The base axis of a small robot arm is belt driven, and this part carries its motor and lets the belt be tightened by about 3 mm; 1,500 are needed a year. Take the motor's axis as datum, with the driven axis 92.3 mm away at −y: the 3 kg motor hangs below by a 70 mm pilot and four M6 screws on a 90 mm circle, and the base offers two level pads with M5 threads at x = ±53, y = 20.7 and 36.7. Toward −y the part enters an 86 mm wide opening in the base's column, the belt's lower edge runs 9.2 mm above the pads and pulls with up to 210 N, and a plastic cover needs two M4 fixings near the outer edge, 28 mm apart.

Motor and pads meet the part on one plane, so a flat laser-cut plate is enough, zinc plated against rust.

It is a T. The 122 mm bar reaches both pads, and the 84 mm stem enters the column with 1 mm free on each side. The pilot hole is 70.5 mm, which leaves 6.75 mm of metal beside it.

The four M5 holes are slots 3 mm longer than wide, along the belt's pull, so the motor moves 1.5 mm either way.

Thickness is 6.35 mm. The M6 motor screws then get a full diameter of thread, which 5 mm would not give, and the belt still clears the plate by 2.9 mm.

The cover's posts screw into two M4 threads at y = 41.7. They also serve as the grip by which a spring balance draws the plate back, so no separate pulling holes are cut.

The model, in CadQuery:

```python
"""J1 motor plate."""

import math
import cadquery as cq

CLEARANCE = 5.5
SLOT = 3
LASER_PLAY = 0.5
PILOT, PCD, MOTOR_THREAD = 70, 90, 6
BELT_PITCH, BELT_TEETH, DRIVEN, DRIVER = 5, 73, 40, 32
BAY_OPEN = 43
BAY_SCREWS = [(x, y) for x in (-53, 53) for y in (113, 129)]
HOOD_POSTS = [(-14, 134), (14, 134)]
HOOD_THREAD = 4
MOTOR_PLATE = 6.35


def polar(pcd, n, start=0, centre=(0, 0)):
    turns = [math.radians(start + k * 360 / n) for k in range(n)]
    return [(centre[0] + pcd / 2 * math.cos(t), centre[1] + pcd / 2 * math.sin(t)) for t in turns]


def shifted(points, du, dv):
    return [(u + du, v + dv) for u, v in points]


def rounded(u, v, radius):
    return (
        cq.Workplane("XY")
        .center(sum(u) / 2, sum(v) / 2)
        .rect(abs(u[1] - u[0]), abs(v[1] - v[0]))
        .extrude(MOTOR_PLATE)
        .edges("|Z")
        .fillet(radius)
    )


def pitch_radius(teeth):
    return teeth * BELT_PITCH / (2 * math.pi)


def span():
    """The distance between the pulleys at which the belt is taut."""
    big, small = pitch_radius(DRIVEN), pitch_radius(DRIVER)
    centres = 100
    for _ in range(20):
        slant = math.asin((big - small) / centres)
        centres = (BELT_TEETH * BELT_PITCH - big * (math.pi + 2 * slant) - small * (math.pi - 2 * slant)) / (2 * math.cos(slant))
    return centres


J1_MOTOR = span()


def make_j1_motor_plate():
    tee = rounded((1 - BAY_OPEN, BAY_OPEN - 1), (-42, 30), 6).union(
        rounded((-61, 61), (104 - J1_MOTOR, 140 - J1_MOTOR), 4)
    )
    return (
        tee.faces(">Z")
        .workplane(origin=(0, 0, 0))
        .hole(PILOT + LASER_PLAY)
        .pushPoints(polar(PCD, 4, 45))
        .hole(MOTOR_THREAD)
        .pushPoints(shifted(HOOD_POSTS, 0, -J1_MOTOR))
        .hole(HOOD_THREAD)
        .pushPoints(shifted(BAY_SCREWS, 0, -J1_MOTOR))
        .slot2D(SLOT + CLEARANCE, CLEARANCE, 90)
        .cutThruAll()
    )


result = make_j1_motor_plate()
```
